An M10 bolt passes crosswise through an aluminium crane track and clamps a bracket cheek on either side. On its way it crosses an open T-slot, whose thin walls would be drawn together. This part stands between them.
- The slot's walls are 31 mm apart and 4 mm thick. Behind each lies a hollow 15.5 mm wide, then the track's 5 mm outer wall, on which the cheek bears above and below the hollow.
- From the bolt's axis it is 10 mm down to the slot's floor and 22 mm up to its lips.
- The slot's mouth is only 14 mm wide; the part goes in from the track's end and must slide 350 mm without force.
- The bolt is tightened to 20 Nm, about 10 kN.
- Indoors and out of sight; 100 a year.

A plain sleeve on the bolt is enough. It is faced and drilled from 16 mm 6061-T6 bar, which suits the aluminium track and needs no coating.

The length is 30.6 mm, 0.4 mm under the slot's width, so that it slides in freely. The bolt's pull reaches the slot's walls only by way of its floor and lips; if they close by that much, they bear on the sleeve. It does not hold up the outer walls over the hollows: the cheeks bridge those.

The bore is 11 mm, the normal clearance for M10. With 16 mm outside, the sleeve stays at least 1 mm clear of the slot's floor, even when it and the bolt sit low in their holes. After the 0.5 mm edge break each end face keeps about 82 mm², so even the full 10 kN gives 122 MPa, about half of what the alloy yields at.

The model, in FreeCAD:

```python
"""Slot spacer. Keeps a cross bolt from closing the T-slot."""

import FreeCAD as App
import Part
from FreeCAD import Vector

NUT_BAR = (225, 30, 20)
T_ROOM = NUT_BAR[1] + 1
SPACER_D, SPACER_PLAY = 16, 0.4
CLEAR = {3: 3.4, 4: 4.5, 5: 5.5, 6: 6.6, 8: 9, 10: 11, 12: 13.5, 16: 18}

outside = SPACER_D
bore = CLEAR[10]
length = T_ROOM - SPACER_PLAY
edge = 0.5

tube = Part.makeCylinder(outside / 2, length)
rims = [e for e in tube.Edges if isinstance(e.Curve, Part.Circle)]
tube = tube.makeChamfer(edge, rims)
tube = tube.cut(Part.makeCylinder(bore / 2, length + 2, Vector(0, 0, -1)))

result = tube
Part.show(result)
```
